Inside a robot joint, cables come up through the middle of a round drive board and must be tied down above it, so that turning doesn't pull on their plugs.

- Three M4 posts stand on a 164 mm circle at 60°, 180° and 300°. Their tops are 25 mm above the board.
- The cables come out of a tube with a 45 mm bore on the axis, side by side over 31 mm.
- A plug 24.4 mm high stands 74 mm from the axis at 135°, and another cable rises 58 mm out at 0°. Both must be reachable from above.
- The housing leaves a radius of 100 mm.
- One joint also hangs a 15 g fuse holder on the post at 180°.
- Cable ties are 2.5 mm wide.
- 120 a year.

The load is only cable pull, so a flat plate will do: 1.5 mm DC01 sheet, laser-cut. It is tumbled, because cables rub on its edges, and zinc plated.

An 80 mm disc carries the ties, and three arms, 14 mm wide, reach the posts. The arms end 89 mm from the axis, within the housing. The spaces between them leave the plug at 135° and the cable at 0° open from above, so a plug can be pulled with the plate in place.

The middle has a 52 mm hole, wider than the tube's bore, so the cables don't touch its edge on their way up.

Six slots of 3 x 6 mm lie round the hole, with 5.5 mm of metal on either side. A tie passes through a slot and round the disc's edge or the hole. The arms have 4.5 mm holes for M4.

CAD program (build123d, mm):

```python
"""Cable plate. A three-armed plate over the board, to which the harness is tied."""

import math
from types import SimpleNamespace as Sizes
from build123d import *

CUT = Mode.SUBTRACT
PITCH = {3: 0.5, 4: 0.7, 5: 0.8, 6: 1, 8: 1.25, 10: 1.5, 12: 1.75}  # ISO metric coarse
CLEAR = {3: 3.4, 4: 4.5, 5: 5.5, 6: 6.6, 8: 9, 10: 11, 12: 13.5}  # ISO 273 medium
LARGE = Sizes(
    name="Large", bore=60, shaft=70, in_d=82, in_pcd=70, in_m=5, in_screw=16, in_deep=8,
    torque=14, motor_d=150, stack=40, coil=7.5, gap_d=116, rotor_bore=98, rim=3, slots=36, poles=42, stack_z=14,
    hub_t=9, hub_d=105, can_d=176, can_z=67, plate_pcd=164, plate_m=5, plate_screw=25, bearing=(90, 115, 13),
    brake_d=138, brake_h=28, brake_pcd=126, brake_m=4, brake_screw=35, brake_bore=88, flats=86.1, tail_d=86,
    tube_bearing=(50, 80, 10), tube_d=55, stub_d=51, tube_bore=45, ring_t=6, reader_d=112, reader_pcd=104, reader_screw=16,
    board_d=176, board_t=2, board_hole=52, post=45, cable_post=25, lead_d=4, lead_r=69, notch=12, core_d=7, bus_d=6,
    terminal=(56, 26), lug_l=28, lug_z=11, lug_w=12, motor_plug_h=24.4, motor_pitch=5.7,
    plugs={"centre bus": (-28, -46), "branch bus": (58, 0), "motor": (-52, 52), "brake": (-18, -76), "encoder": (22, -58)})
SKIN = 1.5


def sin(a):
    return math.sin(math.radians(a))


def cos(a):
    return math.cos(math.radians(a))


def circle_of(d, count, start=0):
    """Points (x, y) on a pitch circle."""
    return [(d / 2 * cos(start + 360 * k / count), d / 2 * sin(start + 360 * k / count)) for k in range(count)]


def turned(profile):
    """A body of revolution about z from (diameter, z) or (diameter, z, chamfer) corners."""
    corners, points = [Vector(p[0] / 2, p[1]) for p in profile], []
    for k, (p, here) in enumerate(zip(profile, corners)):
        beside = (corners[k - 1], corners[(k + 1) % len(corners)])
        points += [here + (other - here).normalized() * p[2] for other in beside] if len(p) > 2 else [here]
    with BuildPart(mode=Mode.PRIVATE) as body:
        with BuildSketch(Plane.XZ):
            with BuildLine():
                Polyline(*points, close=True)
            make_face()
        revolve(axis=Axis.Z)
    return body.part


def facing(at, normal):
    """A place whose z looks along the normal."""
    return Plane(at, z_dir=normal).location


def holes(places, d, deep, tapped=False):
    """Holes into the piece being built, down the -z of each place. A blind tapped hole runs on at its core size under the thread."""
    profile = [(0, 0), (d, 0), (d, -deep), (0, -deep)]
    if tapped:
        core, end = round(d - PITCH[d] + 0.01, 1), -deep - 2 * PITCH[d]
        profile[3:] = [(core, -deep), (core, end), (0, end - 0.3 * core)]
    with Locations(*places):
        add(turned(profile), mode=CUT)


def on_circle(d, count, z, start=0, way=1):
    """Places on a pitch circle that look up (way 1) or down (-1)."""
    return [facing((x, y, z), (0, 0, way)) for x, y in circle_of(d, count, start)]


m = LARGE
with BuildPart() as plate:
    with BuildSketch():
        Circle(40)
        with PolarLocations(m.plate_pcd / 4, 3, 60):
            SlotCenterToCenter(m.plate_pcd / 2, 14)
        Circle(m.board_hole / 2, mode=CUT)
        with PolarLocations(33, 6, 30):
            Rectangle(3, 6, mode=CUT)
    extrude(amount=SKIN)
    holes(on_circle(m.plate_pcd, 3, SKIN, 60), CLEAR[4], SKIN)

result = plate.part
```
